Please design the shaft of a milling spindle that runs at 24,000 rpm and passes 0.05 N m. Heights are from the underside of the spindle's housing, up positive.

Two angular contact bearings, 10 x 22 x 6 mm, sit at 8 to 14 and 72 to 78, with a spacer of 13.5 mm outside between their inner rings. An M10 x 0.75 lock nut, 4 mm high, clamps them from above. A pulley with a 6 mm bore occupies 84 to 105; its M3 set screw points at the shaft at height 90.

The lower end, at -16, takes an ER11 collet (DIN 6499) and its M14 x 0.75 nut, which reaches up to -10.3. Between nut and housing a spanner must hold the shaft. A fixed ring of 16.4 mm bore surrounds the shaft from 0 to 7 and should leave chips little room to pass.

The cutter pushes sideways with 100 N at -22.3. Quantity: 1,000 a year.

Runout decides this part: the collet's taper and the bearing seats must share one axis. So the shaft is turned from 42CrMo4 and hardened, and then journal, shoulder and pulley seat are ground in one holding between centres. The lower centre sits in the taper's mouth, so the taper is ground last, with the shaft running in steadies on its finished bearing seats. The top end needs a centre hole about 3 mm wide for this, which the program leaves out.

It is 121 mm long. A 16 mm collar leaves 0.2 mm inside the fixed ring and has 13 mm spanner flats from -6 to -1. At height 8 a 13.5 mm shoulder, as wide as the spacer, takes the inner ring. A groove 1 mm wide and 0.2 deep beside it gives the grinding wheel's corner room. This 9.6 mm neck is the weakest section under the cutter's push: 100 N x 31.3 mm gives 36 MPa.

The M10 thread runs from 77 to 84, so the lock nut tightens fully on the ring. The pulley seat is 5.98 mm, with a flat 0.5 mm deep for the set screw. Below, the 8 degree taper opens to 11 mm, over a 7.5 mm bore 18 mm deep.

CAD program (CadQuery, mm):

```python
"""Spindle shaft."""

import math
import cadquery as cq

BOTH = (-1, 1)
DRILL_POINT = 0.3  # length of a 118 degree point, in diameters

SPINDLE_BEARING = (10, 22, 6)  # 71900 angular contact, sealed and greased for life, back to back
BEARING_Z = (8, 72)
INNER_SPACER = (10.03, 13.5)
NOSE_Z = -16
NOSE_THREAD = 14
NOSE_THREAD_L = 7.5
NOSE_RELIEF = 1.5
ER_MOUTH, ER_THROAT, ER_ANGLE, ER_DEPTH = 11, 7.5, 8, 18  # ER11 seat, DIN 6499
ER_TAPER_L = (ER_MOUTH - ER_THROAT) / 2 / math.tan(math.radians(ER_ANGLE))
COLLAR_D, FLATS_AF, FLATS_Z = 16, 13, (-6, -1)
PULLEY_Z = 84
PULLEY_SEAT = 6
SHAFT_TOP = 105
SET_FLAT, SLIP = 0.5, 0.02  # depth of a set screw's flat; play of a pulley on its shaft
JOURNAL_R, SEAT_R = SPINDLE_BEARING[0] / 2, (PULLEY_SEAT - SLIP) / 2
SHOULDER_R, WHEEL_RELIEF_R, JOURNAL_Z = INNER_SPACER[1] / 2, JOURNAL_R - 0.2, BEARING_Z[0] + 1  # a groove between shoulder and journal takes the grinding wheel's corner
SHAFT_TAIL = [(COLLAR_D / 2, BEARING_Z[0] - 1.5), (SHOULDER_R, BEARING_Z[0] - 1.5), (SHOULDER_R, BEARING_Z[0]), (WHEEL_RELIEF_R, BEARING_Z[0]), (WHEEL_RELIEF_R, JOURNAL_Z), (JOURNAL_R, JOURNAL_Z),
              (JOURNAL_R, PULLEY_Z - 0.6), (JOURNAL_R - 0.6, PULLEY_Z), (SEAT_R, PULLEY_Z), (SEAT_R, SHAFT_TOP - 0.5), (SEAT_R - 0.5, SHAFT_TOP)]
SET_SCREW_Z = 6


def turned(profile):
    """Revolves corners (radius, z) about Z."""
    return cq.Workplane("XZ").polyline(profile).close().revolve(360, (0, 0, 0), (0, 1, 0))


r, relief = NOSE_THREAD / 2, NOSE_Z + NOSE_THREAD_L
shaft = turned([(0, NOSE_Z), (r - 0.6, NOSE_Z), (r, NOSE_Z + 0.6), (r, relief), (r - 0.6, relief), (r - 0.6, relief + NOSE_RELIEF), (COLLAR_D / 2, relief + NOSE_RELIEF), *SHAFT_TAIL, (0, SHAFT_TOP)])

# collet seat, with the drilled hole beyond it
bore = turned([
    (0, NOSE_Z),
    (ER_MOUTH / 2, NOSE_Z),
    (ER_THROAT / 2, NOSE_Z + ER_TAPER_L),
    (ER_THROAT / 2, NOSE_Z + ER_DEPTH),
    (0, NOSE_Z + ER_DEPTH + DRILL_POINT * ER_THROAT),
])

# spanner flats on the collar
flats = (
    cq.Workplane("XY", origin=(0, 0, FLATS_Z[0]))
    .pushPoints([(0, s * (COLLAR_D + FLATS_AF / 2) / 2) for s in BOTH])
    .rect(2 * COLLAR_D, COLLAR_D - FLATS_AF / 2)
    .extrude(FLATS_Z[1] - FLATS_Z[0])
)

# flat for the pulley's set screw
set_flat = (
    cq.Workplane("XY", origin=(0, SET_FLAT - PULLEY_SEAT / 2, PULLEY_Z + SET_SCREW_Z))
    .box(2 * PULLEY_SEAT, PULLEY_SEAT, 6, centered=(True, False, True))
    .translate((0, -PULLEY_SEAT, 0))
)

result = shaft.cut(bore).cut(flats).cut(set_flat)
```
